Where a robot's upper arm is screwed to its shoulder, the screw heads stand in an open groove that would collect flour. We want a cover that a fitter can pull back by hand to reach them, and that stays put without tools or glue.

Measure from the shoulder's joint face, z = 0, along the arm. The arm's flange is Ø149 and 4 mm thick. Ten M6 heads stand on it on a 134 mm circle, with 12 mm washers, and reach z = 9.6. Above them a collar of Ø138 begins at z = 10.6. The cover comes on over this collar. It may stand out to Ø153.

It carries no load, but it is wiped daily with cleaning agents and gets knocked. One per robot, 2,000 a year.

A closed ring that stretches meets all of this. I choose EPDM, which stands water-based cleaning agents, compression moulded in one piece.

The section is an angle. A skirt 1 mm thick goes round the flange; it is moulded at Ø148.5, so it grips the Ø149 edge with 0.25 mm a side. At the top a lip 0.9 mm thick reaches inward over the screw heads to Ø136. It fills the gap between heads and collar with 0.1 mm to spare, and hooks 1 mm under the collar, which keeps the ring from creeping along the arm.

To go on or off, the lip has to stretch from 136 to 138 mm, only 1.5 %, which fingers manage. Outside, the ring is Ø150.5 with a 2.4 mm round at the shoulder, so that a cloth slides over it and a knock glances off.

CAD program (build123d, mm):

```python
"""Large end ring. Rubber ring over the screws of a tube end. Its bead hooks into the screws' groove; where the collar is smaller than the flange, it has a rounded shoulder."""

from types import SimpleNamespace
from build123d import *

MOUTH_WALL = 5.5
RUBBER_GRIP = 0.25
HEX_HEAD = {3: (5.5, 2), 4: (7, 2.8), 6: (10, 4), 8: (13, 5.3)}  # ISO 4017: over flats, high
WASHER = {3: (3.2, 7, 0.5), 4: (4.3, 9, 0.8), 6: (6.4, 12, 1.6), 8: (8.4, 16, 1.6)}  # ISO 7089: bore, across, thick
OUT_SEAL_Z, TUBE_SEAT = -3, 4
SEAL_LIP = 1
WIRE_TUBE_WALL = 1.5
WIRE_TUBE_STEP = 0.5
SHIELD_T = 4
SHIELD_LIP = 1.5
PRELOAD_GAP = 1
POST_LONG = 27
BOSS_H = 4
BOARD_T = 1.6
COVER_T = 1.52
BUSH_FLANGE = 1.6
BUSH_JOURNAL = 3.3
BUSH_END_PLAY = 0.5
HUB_GAP = 0.4
HUB_BODY = 4
HUB_NECK = 1
DISC_SEAT = 1
SENSOR = (14, 16, 5)  # magnetic read head, beside its ring
SENSOR_GAP = 0.4
MAGNET_T = 5
MAGNET_WALL = 3
STAR_T = 1.9
PRESSURE_T = 1.21
FRICTION_T = 0.8
BRAKE_SPRING_FITTED = 5
SHIM_T = 0.5
GUIDE_ROOM = 7
ROD_R = 1
FLAT_RING_T = 1.3
FLAT_RING_SQUEEZE = 0.5
END_RING_OUT, END_RING_ROUND, END_BEAD, END_BEAD_T = 0.75, 2.4, 1, 0.9
TIE_FROM_EDGE = 6.5


class JointSize(SimpleNamespace):
    """The sizes of one joint module, and the levels that follow from them."""

    def __init__(self, **sizes):
        super().__init__(**sizes)
        self.port_r = self.r - 0.5
        self.inner_r = self.r - self.wall
        self.gear_top = self.race_z + self.race_h + self.brim_t
        self.front_z = self.gear_top + SEAL_LIP + self.seal_h + 0.5
        self.rear_z = self.deck - SHIELD_LIP - PRELOAD_GAP - self.bearing_h
        self.can_top = self.deck - SHIELD_T
        self.can_r = self.stator_r + self.wall
        self.board_z = self.deck + BOSS_H
        self.board_top = self.board_z + BOARD_T
        self.board_r = self.inner_r - 1
        self.hub_z = self.board_top + HUB_GAP
        self.disc_z = self.hub_z + HUB_BODY
        self.hub_r = self.spring_r + DISC_SEAT
        self.shim_z = self.disc_z + HUB_NECK
        self.spring_z = self.shim_z + SHIM_T
        self.pressure_z = self.spring_z + BRAKE_SPRING_FITTED
        self.star_z = self.pressure_z + PRESSURE_T + FRICTION_T
        self.clip_z = self.star_z + STAR_T + FRICTION_T + PRESSURE_T
        self.shaft_top = self.clip_z + 2.5
        self.shaft_foot = OUT_SEAL_Z - self.seal_h
        self.boss_z = self.shaft_foot - TUBE_SEAT
        self.cover_z = self.board_top + POST_LONG
        self.magnet_z = self.cover_z - BUSH_FLANGE - BUSH_END_PLAY - MAGNET_T
        self.magnet_r = self.tube_r + MAGNET_WALL
        self.wire_r = self.tube_r + WIRE_TUBE_STEP - WIRE_TUBE_WALL
        self.tube_top = self.cover_z - BUSH_FLANGE + BUSH_JOURNAL - BUSH_END_PLAY
        self.cover_top = self.cover_z + COVER_T
        self.pin_at = self.disc_r + GUIDE_ROOM
        self.star_r = self.pin_at - ROD_R - 1
        self.cover_r = self.pin_at + 2
        self.tie_at = self.cover_r - TIE_FROM_EDGE
        self.sensor_at = self.magnet_r + SENSOR_GAP + SENSOR[0] / 2
        self.collar_z = self.flange_t + WASHER[self.bolt][2] + HEX_HEAD[self.bolt][1] + 0.1 + END_BEAD_T
        self.band_r = self.r - FLAT_RING_T
        self.band_free = self.band_gap + FLAT_RING_SQUEEZE
        self.key_seat = self.port_r - 0.4
        self.mouth_r = self.spigot_r - MOUTH_WALL
        self.lid_angles = [(k + 0.5) * 360 / len(self.lid_posts) for k in range(len(self.lid_posts))]


LARGE = JointSize(
    name="Large", r=75, port_z=89.3, port_x=86.7, wall=4, rim=144.5, rim_slope=17.5, top=168, top_slope=6, crown=10, lid_at=66, lid_posts=(18, 12, 6, 6, 12, 18),
    bolt=6, bolts=10, bolt_at=67, bolt_length=16, twist=10, flange_t=4, seam=11, band_gap=3, spigot_r=60, key_length=16, collar_r=69, collar_t=2.5,
    gear=32, gear_r=71, race_r=58, race_z=17, race_h=23.4, brim_t=3.6, spline_r=55, teeth_r=41, teeth_h=14, ring_h=13,
    gear_bolt=5, gear_bolts=12, gear_bolt_at=66, gear_bolt_length=35, out_bolts=16, out_bolt_at=50, out_bolt_length=16, brim_ring=(115, 2), spline_ring=(87, 1.5),
    stator_r=50, rotor_r=29.5, stack_z=59, stack_h=42, turns_h=8, deck=116, shield_bolts=4,
    bearing="6805", shaft_r=12.5, bearing_r=18.5, bearing_h=7, bearing_mid=14.4, end_r=11, bore_r=8, tube_r=7, seal_h=4, seal_r=16, out_seal_r=14,
    clip_r=10.5, clip_t=1.2, cam_key=(3, 12, 1.8), flats=20, spring_r=15, spring_t=0.48, spring_turns=7, spring_free=7.7, spring_newtons=470, shim_r=15,
    disc_r=29, star=(6, 13, 8), head_angle=120, pin_angle=240, flat_x=62,
    sockets={"J1": (50, 183), "J2": (53, -7), "J3": (50, 197), "J4": (54, -19), "J5": (52, 15), "J6": (54, 254), "J7": (46, 166)})


def profile(*corners):
    """A half section through corners (r, z). A third number breaks that corner: a chamfer, or a radius if negative."""
    with BuildSketch(Plane.XZ) as half:
        with BuildLine():
            Polyline(*[corner[:2] for corner in corners], close=True)
        make_face()
        for r, z, size in (corner for corner in corners if len(corner) == 3):
            vertex = half.vertices().sort_by_distance((r, z, 0))[0]
            if size > 0:
                chamfer(vertex, size)
            else:
                fillet(vertex, -size)
    return half.sketch


s = LARGE

inner, outer, top = s.port_r - RUBBER_GRIP, s.port_r + END_RING_OUT, s.collar_z
bead = min(s.collar_r, s.port_r) - END_BEAD
with BuildPart() as ring:
    if s.collar_r < s.port_r:
        revolve(profile((inner, 0), (outer, 0), (outer, top, -END_RING_ROUND), (bead, top), (bead, top - END_BEAD_T), (inner, top - END_BEAD_T, END_BEAD_T - END_RING_ROUND)), Axis.Z)
    else:
        revolve(profile((inner, 0), (outer, 0), (outer, top, -0.8), (bead, top), (bead, s.flange_t), (inner, s.flange_t)), Axis.Z)

result = ring.part
```
